The head of a life-size figure pans on a vertical shaft, driven from below by a servo. Heights are from the underside of the lower bearing.
- Two 6004 bearings (bore 20 mm, inner ring 27 mm outside) at 0 to 12 and 40 to 52 mm, in a fixed housing that ends at 52 mm.
- Servo output, in line: 15-tooth spline, 8 mm in diameter, from -6.5 to -0.5 mm.
- The neck's bracket rests at 60 mm, with four M4 screws from above at (±17, ±8) mm. A recess in its underside, 54 mm across and 7 mm deep, comes down round the shaft's top.
- The shaft carries the 1.5 kg head, so that the servo only has to turn it. Peak torque is 6 N m.
- It must not lift out, and must come apart for service.
- Indoors, two a year.

The servo should feel torque only, so the shaft stands on the upper bearing. A 26 mm shoulder, 2 mm high, rests on the inner ring and keeps the flange clear of the housing. A circlip groove just under the lower bearing stops the shaft lifting out. The upper seat is 20.01 mm for a light press fit; the rest is 20 mm, turned to f6 (0.020 to 0.033 mm under), and slides through the lower bearing, whose bore may be 0.01 mm under size.

The 48 mm flange fits inside the bracket's recess. It is 6 mm thick and tapped M4, so all four screws are put in from above.

At the foot, an internal spline 7 mm long takes the servo's output without a centre screw, which leaves the servo free of the head's weight. Above it the bore opens to 11 mm, so the broach can run out. At the groove, 19 mm over the 8 mm spline, 6 N m gives about 5 MPa. C45 bar is ample, and turning produces all the seats.

CAD program (OpenSCAD, mm):

```openscad
// Neck shaft. z = 0 is its foot, 6 mm below the underside of the lower bearing.

$fn = 96;

eps = 0.01;
edge = 0.4;  // chamfer on turned edges
spline_play = 0.06;
spline_d = 8;
spline_teeth = 15;
bolt_d = 4;
shaft_bolts = [for (a = [1, -1], b = [1, -1]) [a * 17, b * 8]];

// [diameter, length] of each step, from the foot up
shaft_steps = [[20, 4.7], [19, 1.3], [20, 40], [20.01, 12], [26, 2], [48, 6]];
bore_steps = [[7.2, 7], [11, 59]];
flange_t = shaft_steps[5][1];

function polar(r, angle) = [r * cos(angle), r * sin(angle)];

function reversed(points) = [for (i = [len(points) - 1 : -1 : 0]) points[i]];

// length of the first n steps
function length_of(steps, n) = n == 0 ? 0 : length_of(steps, n - 1) + steps[n - 1][1];

// how far the edge of step k stands out from its neighbour j; the ends are always free
function drop(steps, k, j, inside) =
    j < 0 || j >= len(steps) ? 9
    : inside && steps[k][0] <= 12 ? 0
    : (inside ? -1 : 1) * (steps[k][0] - steps[j][0]) / 2;

// [radius, z] along a stepped shaft or bore, with its outward edges chamfered;
// the walls of narrow grooves, and steps in bores up to 12 mm, stay square.
function contour(steps, inside = false) = [
    for (k = [0 : len(steps) - 1], way = [1, -1])
        let (
            r = steps[k][0] / 2,
            at = length_of(steps, way > 0 ? k : k + 1),
            face = [r + (inside ? edge : -edge), at],
            side = [r, at + way * edge]
        )
        each drop(steps, k, k - way, inside) > 2 * edge
            ? (way > 0 ? [face, side] : [side, face])
            : [[r, at]]
];

module turned(outside, inside) {
    rotate_extrude()
        polygon(concat(contour(outside), reversed(contour(inside, true))));
}

module spline_outline(d, teeth, play = 0) {
    polygon([
        for (k = [0 : 2 * teeth - 1])
            polar((d - k % 2 * d / 10 + play) / 2, k * 180 / teeth)
    ]);
}

module neck_shaft() {
    height = length_of(shaft_steps, len(shaft_steps));

    difference() {
        turned(shaft_steps, bore_steps);

        // 15-tooth servo spline
        translate([0, 0, -eps])
            linear_extrude(bore_steps[0][1] + 2 * eps)
                spline_outline(spline_d, spline_teeth, spline_play);

        for (p = shaft_bolts)
            translate([p[0], p[1], height - flange_t - eps])
                cylinder(d = bolt_d, h = flange_t + 2 * eps);
    }
}

neck_shaft();
```
